This is the right-hand post of a hand-cranked sausage stuffer; 3,000 a year. Datum: the post's face toward the cylinder, on the base's top, at mid-depth. X runs outward, Y to the rear, Z up.

Interfaces (Y, Z in mm):
- gear seat, M8 threads: (-12, 495) and (-12, 589). These aim the rack, so play must be minimal.
- cylinder pegs, M10 screws: (0, 123) and (0, 395)
- gear covers, M5 threads: (±44, 491) and (±44, 593). The covers are 109 deep and reach Z 608.
- 16 mm shaft ends pass through at (18.3, 553) and (-1.4, 518.9). A wave spring, 20 mm inside, presses on the face round the second with 110 N.
- a 7.1 mm pin is stud-welded at (33.7, 138)
- base: M8 holes at X 23, Y ±41

Over the post's edges the crank arm sweeps past at X 38 or more. A blocked outlet, at 3.7 bar in the 137.6 mm bore, pulls 5,500 N between lower pegs and seat, 2,750 N of it in this post. It is washed daily.

The pull is small for sheet: 2,750 N over some 320 mm² of channel, less its holes, is about 9 MPa. Stiffness decides, since the post also aims the rack. I use 2.5 mm 304 stainless, laser cut, bent and brushed.

It is a channel 110 mm wide, just covering the 109 mm gear covers, and 609 mm high. Its 18 mm flanges point outward. That leaves a flat face toward the cylinder and stays well inside the crank's sweep. The sole also turns outward, 38 mm long, so the base bolts can be reached. Reliefs at the corners let flanges and sole bend separately.

The gear seat's holes are reamed to 8.1 mm in a jig after bending, and lightly countersunk to clear the radius under the bolt heads. The other screws have clearance holes to ISO 273. The shaft holes are 17.5 mm: they clear the 16 mm ends by 0.75 mm all round, and still leave a full face for the spring.

The model, in FreeCAD:

```python
"""Right upright."""

from math import cos, radians, sin
import FreeCAD as App
import Part
from FreeCAD import Vector

SKIRT = 12.5
BEVEL = 16.5
FOOT_H = 8
DECK_Z = FOOT_H + SKIRT + BEVEL
SPAN, TOP_Z, UPRIGHT_W, UPRIGHT_T, FLANGE, SOLE, SOLE_W, CORNER_R, RELIEF = 166, 646, 110, 2.5, 18, 38, 104, 10, 1
SIDE = SPAN / 2
SOLE_BOLT_X, SOLE_BOLT_Y = 106, 41
SEAT_BOLT_Y, SEAT_BOLT_Z = -12, (532, 626)
SEAT_HOLE, SEAT_SINK = 8.1, 9.2  # reamed, so that the M8 bolts aim the rack down the cylinder
PIVOT_Z, CATCH_Z = 160, 432
CLEAR = {5: 5.8, 8: 9, 10: 10.5}  # clearance holes, ISO 273
COVER_SCREW_Y = 44
COVER_SCREW_Z = (528, 630)
RACK_PINION, SLOW_PINION, GEAR = (2, 12, 0.4), (1.25, 11, 0.4), (1.25, 52, -0.4)
RACK_PITCH_Y = 5.5
FAST_Y = RACK_PITCH_Y + RACK_PINION[0] * (RACK_PINION[1] / 2 + RACK_PINION[2])
FAST_Z = 590
CENTRES, SLOW_ANGLE = GEAR[0] * (GEAR[1] + SLOW_PINION[1]) / 2, 30
SLOW_Y, SLOW_Z = FAST_Y - CENTRES * sin(radians(SLOW_ANGLE)), FAST_Z - CENTRES * cos(radians(SLOW_ANGLE))
END_D = 16

X_AXIS = Vector(1, 0, 0)

t, height = UPRIGHT_T, TOP_Z - DECK_Z
bend = 2 * t + RELIEF


def vertical_edges(shape, x):
    """Edges along Z that lie at the given x."""
    return [
        e
        for e in shape.Edges
        if all(abs(v.X - x) < 1e-6 for v in e.Vertexes) and abs(e.Vertexes[0].Z - e.Vertexes[-1].Z) > 1e-6
    ]


# web and flanges
part = Part.makeBox(FLANGE, UPRIGHT_W, height, Vector(0, -UPRIGHT_W / 2, 0))
part = part.makeFillet(2 * t, vertical_edges(part, 0))
inside = Part.makeBox(FLANGE, UPRIGHT_W - 2 * t, height, Vector(t, -UPRIGHT_W / 2 + t, 0))
inside = inside.makeFillet(t, vertical_edges(inside, t))
part = part.cut(inside)
corners = [e for e in part.Edges if e.CenterOfMass.x > FLANGE - 1e-3 and e.CenterOfMass.z > height - 1e-3]
part = part.makeFillet(CORNER_R, corners)
part = part.cut(Part.makeBox(4 * t, UPRIGHT_W, 2 * bend, Vector(-2 * t, -UPRIGHT_W / 2, -bend)))

# bend between web and sole
foot_y = UPRIGHT_W / 2 - bend
outer_mid = 2 * t - 2 * t * cos(radians(45))
inner_mid = 2 * t - t * cos(radians(45))


def foot_point(x, z):
    return Vector(x, -foot_y, z)


profile = Part.Wire(
    [
        Part.makePolygon([foot_point(0, bend), foot_point(0, 2 * t)]).Edges[0],
        Part.Arc(foot_point(0, 2 * t), foot_point(outer_mid, outer_mid), foot_point(2 * t, 0)).toShape(),
        *Part.makePolygon(
            [foot_point(2 * t, 0), foot_point(bend, 0), foot_point(bend, t), foot_point(2 * t, t)]
        ).Edges,
        Part.Arc(foot_point(2 * t, t), foot_point(inner_mid, inner_mid), foot_point(t, 2 * t)).toShape(),
        *Part.makePolygon([foot_point(t, 2 * t), foot_point(t, bend), foot_point(0, bend)]).Edges,
    ]
)
foot = Part.Face(profile).extrude(Vector(0, 2 * foot_y, 0))

sole = Part.makeBox(SOLE - bend, SOLE_W, t, Vector(bend, -SOLE_W / 2, 0))
sole = sole.makeFillet(CORNER_R, vertical_edges(sole, SOLE))
sole_bolts = [
    Part.makeCylinder(CLEAR[8] / 2, t, Vector(SOLE_BOLT_X - SIDE, y, 0)) for y in (-SOLE_BOLT_Y, SOLE_BOLT_Y)
]
part = part.multiFuse([foot, sole.cut(sole_bolts)])

# (y, z, diameter) of the plain holes in the web
holes = [(0, z, CLEAR[10]) for z in (PIVOT_Z, CATCH_Z)]
holes += [(y, z, CLEAR[5]) for y in (-COVER_SCREW_Y, COVER_SCREW_Y) for z in COVER_SCREW_Z]
holes += [(FAST_Y, FAST_Z, END_D + 1.5), (SLOW_Y, SLOW_Z, END_D + 1.5)]
for y, z, d in holes:
    part = part.cut(Part.makeCylinder(d / 2, t, Vector(0, y, z - DECK_Z), X_AXIS))

# seat bolts, countersunk from outside, under their heads
for z in SEAT_BOLT_Z:
    part = part.cut(Part.makeCylinder(SEAT_HOLE / 2, t, Vector(0, SEAT_BOLT_Y, z - DECK_Z), X_AXIS))
    part = part.cut(Part.makeCone(SEAT_SINK / 2, 0, SEAT_SINK / 2, Vector(t, SEAT_BOLT_Y, z - DECK_Z), -X_AXIS))

result = part.removeSplitter()
Part.show(result)
```
